A spring throws this crank through 45° to open or close a three-pole switch. Angles are seen at OFF about the crank's axis, from "up" toward the cover; ON lies 45° lower.

- Hub: bronze, 17.04 mm across, on the axis.
- Spring pin: 8 mm tail, at 25 mm and -62°; up to 850 N.
- Drive pin: hardened dowel, 12 mm by 60, at 28 mm and 125°. It turns a rotor of brittle resin against 8.4 N·m.
- Stops: two fixed polyurethane buffers, 30 mm across and 12 long, centred at 40 mm, at 168° for OFF and 12° for ON.
- Blow: each throw ends with an estimated 6.4 J. Most of it must go into the buffers, not through the rotor.
- Room: 14 mm between spring guide and yoke, including the spring pin's riveted head; the cover is 95 mm from the axis.
- 8,000 operations, 1,500 cranks a year.

Whatever moves with the rotor has to be stopped through it, but whatever moves with the crank stops straight on the buffers. So I put the moving mass into the crank: a fan of 10 mm S355, 85 mm in radius.

The fan's two straight edges are the stop faces. Each lands 22° from its buffer's centre line, which is where a radial edge touches a 30 mm buffer at 40 mm. Beyond these edges a rim from 60 to 85 mm runs on over both buffers, 5 mm clear of them. It adds weight at the radius where it counts most.

The outline is laser-cut. The seats of hub and dowel are then reamed, because their press fits are only 0.04 to 0.045 mm tight and a laser edge cannot hold that. The dowel passes 8.4 / 0.028 = 300 N to the rotor. The spring pin is riveted into an 8.2 mm hole on a short arm, 18 mm wide. Zinc plating suits indoor use.

The part in CadQuery (millimetres):

```python
"""Crank, at OFF: its axis is X, +Y is up and +Z points to the cover."""

from math import asin, cos, degrees, radians, sin
import cadquery as cq

DOWEL_SEAT = 11.97
ROTOR_SWING = 45
TAIL = 8
HUB_D = 17
CRANK_T = 10
CRANK_R = 25
DRIVE_R = 28
FAN_R = 85
SPRING_ANGLE = -62
DRIVE_ANGLE = 125
FAN_RIM, FAN_ANGLES = 25, (30, 165)  # the fan's rim runs on over both buffers
STOP_R = 40
STOP_ANGLES = (168, 12)
BUFFER_D = 30


def polar(radius, angle):
    return radius * cos(radians(angle)), radius * sin(radians(angle))


DRIVE_PIN = polar(DRIVE_R, DRIVE_ANGLE)
SPRING_PIN = polar(CRANK_R, SPRING_ANGLE)

beside = degrees(asin(BUFFER_D / 2 / STOP_R))
off, on = STOP_ANGLES[0] - beside, STOP_ANGLES[1] + beside + ROTOR_SWING
first, last = FAN_ANGLES
rim_r = FAN_R - FAN_RIM

fan = (
    cq.Workplane("YZ")
    .moveTo(0, 0)
    .lineTo(*polar(rim_r, on))
    .threePointArc(polar(rim_r, (on + first) / 2), polar(rim_r, first))
    .lineTo(*polar(FAN_R, first))
    .threePointArc(polar(FAN_R, (first + last) / 2), polar(FAN_R, last))
    .lineTo(*polar(rim_r, last))
    .threePointArc(polar(rim_r, (last + off) / 2), polar(rim_r, off))
    .close()
    .extrude(CRANK_T)
    .edges("|X")
    .fillet(4)
)
hub = cq.Workplane("YZ").circle(13).extrude(CRANK_T)
arm = (
    cq.Workplane("YZ")
    .center(*polar(CRANK_R / 2, SPRING_ANGLE))
    .slot2D(CRANK_R + 18, 18, SPRING_ANGLE)
    .extrude(CRANK_T)
)

crank = (
    fan.union(hub)
    .union(arm)
    .copyWorkplane(cq.Workplane("YZ", origin=(CRANK_T, 0, 0)))
    .pushPoints([(0, 0)])
    .hole(HUB_D)
    .pushPoints([DRIVE_PIN])
    .hole(DOWEL_SEAT)
    .pushPoints([SPRING_PIN])
    .hole(TAIL + 0.2)
)

result = crank
```
